- Closes a slit sleeve on the shin tube of an artificial leg, so that the foot keeps the toe-out the fitter has set.
- The sleeve is 34 mm outside with a 2 mm wall, slit 2 mm wide at the rear, and holds a 30 mm tube. It stands 23 mm out of a shoulder.
- That shoulder is round, 23.5 mm in radius, centred 2 mm ahead of the sleeve's axis.
- The tube must not turn under 40 N·m: a side push of a fifth of a 125 kg wearer's weight, 146 mm out at the toe, with some margin.
- It is loosened at each fitting, with one key from the side, and lives under trousers in sweat and rain.
- 200 needed a year.

One M6 screw across a slit is the quickest clamp to reset. At 12 N·m it pulls about 10 kN. Round a 15 mm radius with friction of 0.15, an ideal band would hold 2π x 10 kN x 0.15 x 15 mm = 141 N·m. The sleeve's stiffness takes some of that, but 40 leaves room.

I mill the ring from 7075-T6, 16 mm high, and anodise it black. The bore is 34.02, so it slides on and closes with little travel. The thread is cut in the far lug, with about 12 mm of engagement, twice the screw's diameter, because it is used often. The near lug has a spot face that seats the head square. For that the rounds at the lugs' ends stand 9.5 mm from the middle (the second figure of `LUG`): the lug then reaches 5.7 mm behind the screw's axis at the seat, and the flat lies under the whole 10 mm head. At 7 mm the lug's slope would end the flat 2.5 mm behind the axis, inside even the rim of the 6.6 mm hole. The head would overhang at the rear and bear on only about 70% of its seat, and 10 kN, held off centre, would bend the screw.

The outside is a 24.5 mm radius, set 2 mm forward, with 1 mm rounded edges, so its top edge runs flush into the shoulder. The lugs' corners are rounded by 6 mm to spare the trousers.

The model, in OpenSCAD:

```openscad
// Clamp ring.

$fn = 192;
eps = 0.01;

LEAD = 0.4;  // width of the 45 degree lead-in
NECK_X = -2;
SLEEVE_R = 17;
SLIT = 2;
RING_R = 24.5;
RING_H = 16;
LUG = [24.5, 9.5, 3];  // x, y, radius
CLAMP_X = 21;
CLAMP_Z = -9;
CLAMP_SEAT = 11.5;
CLAMP_SCREW = [6, 25];  // the lugs are wide enough to seat the screw's whole head; the screw is of class 10.9, with zinc flake, and is tightened to 12 N m
LUG_ROUND = 6;
EDGE_ROUND = 1;
BORE_R = SLEEVE_R + 0.01;

// A disc from z = -RING_H to 0 with both rims rounded.
module wheel(r) {
    translate([0, 0, -RING_H])
        rotate_extrude()
            hull() {
                square([r - EDGE_ROUND, RING_H]);
                for (z = [EDGE_ROUND, RING_H - EDGE_ROUND])
                    translate([r - EDGE_ROUND, z])
                        circle(EDGE_ROUND, $fn = 48);
            }
}

module body() {
    hull() {
        translate([NECK_X, 0, 0]) wheel(RING_R);
        for (y = [-LUG[1], LUG[1]])
            translate([LUG[0], y, 0]) wheel(LUG[2]);
    }
}

// The side view, with the ends of the lugs rounded.
module side() {
    rotate([90, 0, 0])
        linear_extrude(80, center = true)
            hull() {
                translate([-40, -RING_H]) square([1, RING_H]);
                for (z = [-LUG_ROUND, LUG_ROUND - RING_H])
                    translate([LUG[0] + LUG[2] - LUG_ROUND, z])
                        circle(LUG_ROUND);
            }
}

module sleeve_bore() {
    translate([0, 0, -RING_H - 1])
        cylinder(r = BORE_R, h = RING_H + 1 + eps);
    translate([0, 0, -LEAD])
        cylinder(r1 = BORE_R, r2 = BORE_R + LEAD + eps, h = LEAD + eps);
}

// A hole along -y from the given y.
module clamp_hole(y, d, depth) {
    translate([CLAMP_X, y, CLAMP_Z])
        rotate([90, 0, 0])
            cylinder(d = d, h = depth);
}

difference() {
    intersection() {
        body();
        side();
    }
    sleeve_bore();
    clamp_hole(22, 11, 22 - CLAMP_SEAT);  // seat of the screw's head
    clamp_hole(22, 6.6, 22);              // clearance
    clamp_hole(0, CLAMP_SCREW[0], 20);    // thread
    translate([CLAMP_X, 0, 0])
        cube([20, SLIT, 3 * RING_H], center = true);
}
```
